A rack power unit with bare 120 V parts inside needs its top closed, so that no hand or dropped screw gets in. The open steel case measures 444 × 368 mm, and its rim lies 42.7 mm above its underside; with coats and fasteners the whole must stay within 44.45 mm, because other units sit directly above. Measured from the case's centre, the rim offers fourteen M3 threads: at x = −183, −62, 71 and 183 with y = ±175.8, and at x = ±213.8 with y = −121, 0 and 121. The thread collars start flush with the rim. An earth wire from the case ends in a ring terminal for an M4 stud on the cover's underside, at x = 150, y = −125. The unit works indoors, 4,000 are built a year, and the part is removed only for repair.

Only 1.75 mm is left above the rim, coats included, so the cover is a flat sheet with no folds: DC01 steel, 1.21 mm thick, 444 × 368 mm. It is sheared, punched on a turret and powder coated. The coat can insulate it from the earthed case, and a loose 120 V wire could then make it live. So before coating, an M4 × 8 stud for the earth wire is welded to the underside by capacitor discharge, and the stud and its flange are masked to stay bare. The stud is a bought part and is not in the model.

Nothing may stand above it, so all fourteen holes are countersunk. A standard M3 countersunk head is about 1.65 mm high and would come through the sheet onto the collar. Undercut heads of 1.1 mm stay inside it. The countersink is 5.5 mm wide at the top and narrows to a 3.7 mm hole. That makes it 0.9 mm deep, three quarters of the sheet, and leaves a 0.3 mm land instead of a sharp edge. The 3.7 mm hole also clears the narrow end of the head, which is 3.3 mm wide and reaches 0.2 mm below the countersink.

The model, in CadQuery:

```python
"""Cover."""

import cadquery as cq

W, D = 444, 368
T = 1.21  # 18 gauge sheet
SCREW_INSET = 8.2  # the case's thread collars stand three thicknesses from the bend of its rim
COVER_SCREWS = [(x, s * (D / 2 - SCREW_INSET)) for s in (-1, 1) for x in (-183, -62, 71, 183)]
COVER_SCREWS += [(s * (W / 2 - SCREW_INSET), y) for s in (-1, 1) for y in (-121, 0, 121)]
SINK = {3: (5.5, 3.7), 4: (7.5, 5.2)}  # countersunk head, and the hole under its countersink

cover = (
    cq.Workplane("XY")
    .box(W, D, T, centered=(True, True, False))
    .faces(">Z")
    .workplane(origin=(0, 0, T))
    .pushPoints(COVER_SCREWS)
    .cskHole(SINK[3][1], SINK[3][0], 90)
)

result = cover
```
